Grease must not leak into the open centre of our robot's tool drive. A tube has to line it.

Take the reducer's output face as zero and measure upward. From 0 to 38 the output has a 35 mm bore, in which the tube is held and turns with it. Below zero the passage goes on at 28 mm, and it should stay that wide. From 38 up, the faster input shaft turns around the tube with a 38 mm bore. A lip seal for a 35 mm shaft sits in the housing from 110 to 117, and the housing's top is at 121.

The tube turns at 25 rpm at most and carries no load. Quantity: 200 a year.

With no load to carry, S355 tube is enough. It is turned and bored, then ground where it is pressed in and where the seal runs.

One outside diameter serves the whole length: 35.04 mm. That gives 0.04 mm of press in the output's bore, which holds the tube and closes it against grease, and it still suits the 35 mm seal. The input shaft clears it by about 1.5 mm all round.

The bore is 28, flush with the passage below, and leaves a wall of 3.5 mm. The tube is 123 mm long, so its upper end stands 2 mm above the housing and dirt lying there doesn't run straight in. The bore's two ends and the outside of the lower end are chamfered by 0.8 mm, which at the lower end starts the press fit. On the outside of the upper end such a chamfer is too little to spare the seal's lip: it leaves 33.4 mm, and the lead-in for a 35 mm seal must start at 32 or less. So the outside of the upper end is tapered to 32 mm, at 20 degrees to the axis. The taper is 4.2 mm long and starts at 118.8, clear above the seal.

The model, in FreeCAD:

```python
"""Tool tube. z points up, and the reducer's output face, the brief's zero, lies at z = -210."""

import math
import FreeCAD as App
import Part
from FreeCAD import Vector

STOCK = 3  # left on cast faces for machining
LEAD = 0.8  # lead-in chamfers
SNUG = 0.04


def turned(profile):
    """A solid about z from its half section (radius, z)."""
    points = [Vector(r, 0, z) for r, z in profile]
    face = Part.Face(Part.makePolygon(points + points[:1]))
    return face.revolve(Vector(0, 0, 0), Vector(0, 0, 1), 360)


J4_OUTPUT = -210
J4_DECK = -92
J4_SEAL = (35, 52, 7)
TUBE_OD, TUBE_TOP = J4_SEAL[0] + SNUG, J4_DECK + STOCK + 2
TUBE_BORE = 28
TAPER_END, TAPER_ANGLE = 32, 20  # the seal's lip slides on over this taper: its small diameter, and its angle to the axis
TAPER_LENGTH = (TUBE_OD - TAPER_END) / 2 / math.tan(math.radians(TAPER_ANGLE))
tube_profile = [
    (TUBE_OD / 2 - LEAD, J4_OUTPUT),
    (TUBE_OD / 2, J4_OUTPUT + LEAD),
    (TUBE_OD / 2, TUBE_TOP - TAPER_LENGTH),
    (TAPER_END / 2, TUBE_TOP),
    (TUBE_BORE / 2 + LEAD, TUBE_TOP),
    (TUBE_BORE / 2, TUBE_TOP - LEAD),
    (TUBE_BORE / 2, J4_OUTPUT + LEAD),
    (TUBE_BORE / 2 + LEAD, J4_OUTPUT),
]

result = turned(tube_profile)
Part.show(result)
```
